Where a copper skirt meets the borosilicate envelope of a vacuum capacitor, its rim is thinned to 0.04 mm at the tip and 0.09 mm at 3 mm from it, and a bead of the same glass grips the outside from 3 mm behind the tip to 1.5 mm past it. Design the part that grips the rim's inside, which is 86 mm in diameter, and joins the bead beyond the tip, so that the copper, which expands five times as much as the glass, can't pull away as the seal cools. It must leave room for a moving electrode of 73 mm diameter within, stay tight for life from −20 to 87 °C with 588 N of air load along the axis, and suit a works with a glass lathe that makes 1,000 capacitors a year.

On cooling, the copper rim shrinks more than the glass and would peel inward from a bead that held only its outside. A ring within stops that: the rim shrinks onto it. It has to fuse with the bead, so it is the same borosilicate glass, cut as a plain ring from 85 mm tube on the glass lathe. Cold, it enters the rim with 0.5 mm all round; softened, it is paddled out to 86 mm.

Its length is 4.5 mm. Of this, 3 mm lies on the copper and 1.5 mm reaches past the tip, where liner and bead melt into one and enclose the edge. The bond on one face is π × 86 × 3 = 811 mm², so even alone it would see only 588 / 811 = 0.7 MPa of shear from the air.

The wall is 1.5 mm. That leaves a bore of 83 mm, 5 mm clear of the electrode all round.

The part in OpenSCAD (millimetres):

```openscad
// Fixed liner.

$fn = 192;

SKIRT_RIM_D = 86;
BEAD_L = 4.5;
LINER_WALL = 1.5;

eps = 0.01;

// The glass ring that is paddled out, soft, against the inside of a feather edge.
module liner(rim_d) {
    bore = rim_d - 2 * LINER_WALL;
    difference() {
        cylinder(d = rim_d, h = BEAD_L);
        translate([0, 0, -eps])
            cylinder(d = bore, h = BEAD_L + 2 * eps);
    }
}

liner(SKIRT_RIM_D);
```
